This is the upper of two plates that hold a drone's four arms; the lower lies 35 mm beneath. Measured in mm from the centre, x left and y aft, the arms run at 45°. Each is held in a block 48 wide, 142 to 178 out, with M4 bolts 19 to either side at 149 and 171 and one on the axis at 160. Each arm lifts 93 N at 540 out. M5 posts stand at (±118, ±62). Below lie a 104 mm square power board, its sides facing the arms, and on each arm line a pair of controllers, 44 long and 54 wide together, from 80 out; all must lift out upward. M3 screws hold regulators at (86 and 116, ±15) and (-86 and -116, 0), radios at (±18, 91 and 127), a receiver at (±15, -132) and (0, -106), and gel mounts at (±38, -92 and -56). Leads in 8 mm holes pass at (-120, 28) and (±70, 129), and regulator leads beside the board. The cover leaves 295 x 300 mm.

Each arm's moment reaches the two plates as a couple: 93 N x 380 mm / 37 mm between their middles, or 955 N. In this plate that is a push toward the centre, so it needs stiffness in its own plane and against buckling. I use 2 mm 6061-T6 sheet, laser-cut, because every feature is a flat outline or a hole.

The plate is 280 x 286 mm with 29 mm corner cuts, which end just beyond the arm blocks. The windows are only as large as service needs: 116 mm square over the board, and 52 x 60 mm over each controller pair, 3 to 4 mm clear all round. Between board and controller windows an 18 mm web remains, and 14 mm between controller window and block.

A 156 x 36 mm window across the middle lets the regulators' leads through. Each window is cut with corner radii of 5 or 8 mm.

The part in build123d (millimetres):

```python
"""Upper plate."""

from build123d import *

ARM_ANGLES = {"front right": 225, "front left": 315, "rear left": 45, "rear right": 135}
M3_CLEAR = 3.4
M4_CLEAR = 4.5
M5_CLEAR = 5.5
CLINCH_HOLE = 4.2
BLOCK_U = 142
BLOCK_BOLTS, BLOCK_STAY = [(v, along) for v in (-19, 19) for along in (7, 29)], 18
LEG_Y = 62
PLATE_T = 2
MAIN_PLAN, BOTTOM_PLAN, PLATE_CORNER = (140, 143, 29), (139, 144, 32), 6  # half width, half length, cut corner
POST_X = 118
POSTS = [(side * POST_X, side * y) for side in (1, -1) for y in (-LEG_Y, LEG_Y)]
POST_HOLES = (-15, 15)
FOOT_SCREWS = [(x + along, y) for x, y in POSTS for along in POST_HOLES]
RAIL_X = 77.5
RAIL_CLAMP_Y = 86
RAIL_SCREW_X = 11.5
RAIL_CLAMPS = [(side * RAIL_X, y) for side in (1, -1) for y in (-RAIL_CLAMP_Y, RAIL_CLAMP_Y)]
RAIL_SCREWS = [(x + across, y) for x, y in RAIL_CLAMPS for across in (-RAIL_SCREW_X, RAIL_SCREW_X)]
TRAY = (186, 250)
TRAY_Y = 24
TRAY_PULL = (70, 16, 125)
RUNNER_SCREW_X = 105
RUNNER_SCREW_YS = (-82, 0, 82, 139)
RUNNER_SCREWS = [(side * RUNNER_SCREW_X, y) for side in (1, -1) for y in RUNNER_SCREW_YS]
BATTERY = (80, 195, 70)
BATTERY_X = 44
STRAP_W = 20
STRAP_Y = 48
BOARD = 104
BOARD_HOLE = 62
BOARD_SCREWS = [(BOARD_HOLE * x, BOARD_HOLE * y) for x, y in ((1, 0), (0, 1), (-1, 0), (0, -1))]
ESC, ESC_U, ESC_V, ESC_HOLES = (44, 26, 23), 80, 14, [(-18.5, -9.5), (18.5, 9.5)]  # it stands on its fins, and is screwed down from above
ESC_MID = ESC_U + ESC[0] / 2
ESC_AIR, ESC_WINDOW = (14, 24, 2), (52, 60, 5)  # the lower plate's air slot under its fins; the upper plate's window over a pair
INLET = (26, 13, 22)
INLET_AT = (22, 126)
INLET_EAR = 11
SWITCH_Y = 90
SWITCH_HOLES = (-22, 22)
REGULATOR_X = 101
REGULATOR_Y = 15
REGULATOR_HOLES = (-15, 15)
REGULATORS = [(REGULATOR_X, REGULATOR_Y), (REGULATOR_X, -REGULATOR_Y), (-REGULATOR_X, 0)]  # avionics ahead of the main switch, avionics behind it, payload
DAMPER_GRID = (76, 36)
AVIONICS_Y = -74
DECK = (86, 46)
DECK_WAIST = (16, 26, 6)
AUTOPILOT_HOLES = (-22, 22)
GNSS_Y = -123
GNSS_HOLES = [(-15, -9), (15, -9), (0, 17)]
RADIO_AT = (18, 109)
RADIO_HOLES = (-18, 18)
AERIAL_AT = (112, 129)
COAX_X = 70
SMA_HOLE = 6.5
FAN_BORE = 37.4
FAN_PITCH = 32
FANS, FAN_LEAD_HOLE = [(side * 26, -123) for side in (1, -1)], (0, -112)
FAN_SCREWS = [(x + k * FAN_PITCH / 2, y + k * FAN_PITCH / 2) for x, y in FANS for k in (-1, 1)]
BELLY_PORT, PORT_D, LEAD_HOLE = (120, 28), 12.2, 8  # arming button on +x, payload socket on -x


def on_arms(spots):
    """Plan places of (u, v) spots on all four arms."""
    return [tuple(Vector(u, v).rotate(Axis.Z, angle))[:2] for angle in ARM_ANGLES.values() for u, v in spots]


PORTS = [(side * BELLY_PORT[0], BELLY_PORT[1]) for side in (1, -1)]
AERIALS, COAX_HOLES = ([(side * x, AERIAL_AT[1]) for side in (1, -1)] for x in (AERIAL_AT[0], COAX_X))  # control, video
UPPER_EYELETS, LOWER_EYELETS = [PORTS[1], *COAX_HOLES], [*PORTS, *COAX_HOLES, FAN_LEAD_HOLE]
BELLY_HOLES = [(M3_CLEAR, RUNNER_SCREWS + FAN_SCREWS), (PORT_D, PORTS)]
BLOCK_HOLES = on_arms([(BLOCK_U + along, v) for v, along in BLOCK_BOLTS])
STAY_HOLES = on_arms([(BLOCK_U + BLOCK_STAY, 0)])
SWITCH_SCREWS = [(x, SWITCH_Y) for x in SWITCH_HOLES]
ESC_SCREWS = on_arms([(ESC_MID + u, side * ESC_V + v) for side in (-1, 1) for u, v in ESC_HOLES])
INLET_SCREWS = [(side * INLET_AT[0] + x, INLET_AT[1]) for side in (1, -1) for x in (-INLET_EAR, INLET_EAR)]
REGULATOR_SCREWS = [(x + along, y) for x, y in REGULATORS for along in REGULATOR_HOLES]
RADIO_SCREWS = [(side * RADIO_AT[0], RADIO_AT[1] + y) for side in (1, -1) for y in RADIO_HOLES]
GNSS_SCREWS = [(x, GNSS_Y + y) for x, y in GNSS_HOLES]
DAMPERS = [(x * DAMPER_GRID[0] / 2, AVIONICS_Y + y * DAMPER_GRID[1] / 2) for x in (-1, 1) for y in (-1, 1)]
STRAP_X = BATTERY_X + BATTERY[0] / 2 + 2
UPPER_HOLES = [(M3_CLEAR, REGULATOR_SCREWS + RADIO_SCREWS + GNSS_SCREWS + DAMPERS), (M4_CLEAR, BLOCK_HOLES + STAY_HOLES), (M5_CLEAR, POSTS), (LEAD_HOLE, UPPER_EYELETS)]
UPPER_WINDOWS = [(0, 0, BOARD + 12, BOARD + 12, 8, 45), (0, 0, 156, 36, 8),  # the power board with its plugs and lugs; the regulators' leads
                 *[(*spot, *ESC_WINDOW, angle) for spot, angle in zip(on_arms([(ESC_MID, 0)]), ARM_ANGLES.values())]]  # each controller is unplugged, unscrewed and lifted out here
LOWER_HOLES = [(M3_CLEAR, BOARD_SCREWS + INLET_SCREWS + SWITCH_SCREWS), (CLINCH_HOLE, ESC_SCREWS), (M4_CLEAR, BLOCK_HOLES + STAY_HOLES), (M5_CLEAR, POSTS), (LEAD_HOLE, LOWER_EYELETS)]
INLET_WINDOWS = [(side * INLET_AT[0], INLET_AT[1], INLET[1] + 1, INLET[0] + 1, 1) for side in (1, -1)]
LOWER_WINDOWS = [*INLET_WINDOWS, *[(*spot, *ESC_AIR, angle) for side in (-1, 1) for spot, angle in zip(on_arms([(ESC_MID, side * ESC_V)]), ARM_ANGLES.values())]]  # the fans' air has no other way out of the tub
BOTTOM_HOLES = [*BELLY_HOLES, (SMA_HOLE, AERIALS), (CLINCH_HOLE, RAIL_SCREWS), (M5_CLEAR, FOOT_SCREWS), (FAN_BORE, FANS)]
BOTTOM_WINDOWS = [(x, y, 62, 44, 10) for x in (-42, 42) for y in (-50, 0, 50)] + [(0, 118, 130, 26, 10)]
TRAY_WINDOWS = [(0, TRAY_PULL[2], *TRAY_PULL[:2], 7), *[(x, y, width, STRAP_W + 4, 2) for x, width in ((-STRAP_X, 5), (0, 9), (STRAP_X, 5)) for y in (-STRAP_Y, STRAP_Y)],
                *[(side * BATTERY_X, y, 44, 42, 8) for side in (1, -1) for y in (-54, 0, 54)]]
DECK_HOLES = [(M3_CLEAR, [(x, y - AVIONICS_Y) for x, y in DAMPERS] + [(x, 0) for x in AUTOPILOT_HOLES])]
DECK_WINDOWS = [(0, 0, 28, 24, 5), *[(side * DECK[0] / 2, 0, *DECK_WAIST) for side in (1, -1)]]
PLATES = {
    "upper": (MAIN_PLAN, UPPER_HOLES, UPPER_WINDOWS),
    "lower": (MAIN_PLAN, LOWER_HOLES, LOWER_WINDOWS),
    "bottom": (BOTTOM_PLAN, BOTTOM_HOLES, BOTTOM_WINDOWS),
    "tray": ((TRAY[0] / 2, TRAY[1] / 2, 0), [], [(x, y - TRAY_Y, *size) for x, y, *size in TRAY_WINDOWS]),
    "deck": ((DECK[0] / 2, DECK[1] / 2, 0), DECK_HOLES, DECK_WINDOWS),
}
name = "upper"

(half_x, half_y, cut), holes, windows = PLATES[name]
with BuildPart() as plate:
    with BuildSketch() as plan:
        Rectangle(2 * half_x, 2 * half_y)
        if cut:
            chamfer(plan.vertices(), cut)
        fillet(plan.vertices(), PLATE_CORNER)
        for x, y, *size in windows:
            with Locations((x, y)):
                RectangleRounded(*size, mode=Mode.SUBTRACT)
        for diameter, spots in holes:
            with Locations(*spots):
                Circle(diameter / 2, mode=Mode.SUBTRACT)
    extrude(amount=PLATE_T)

result = plate.part
```
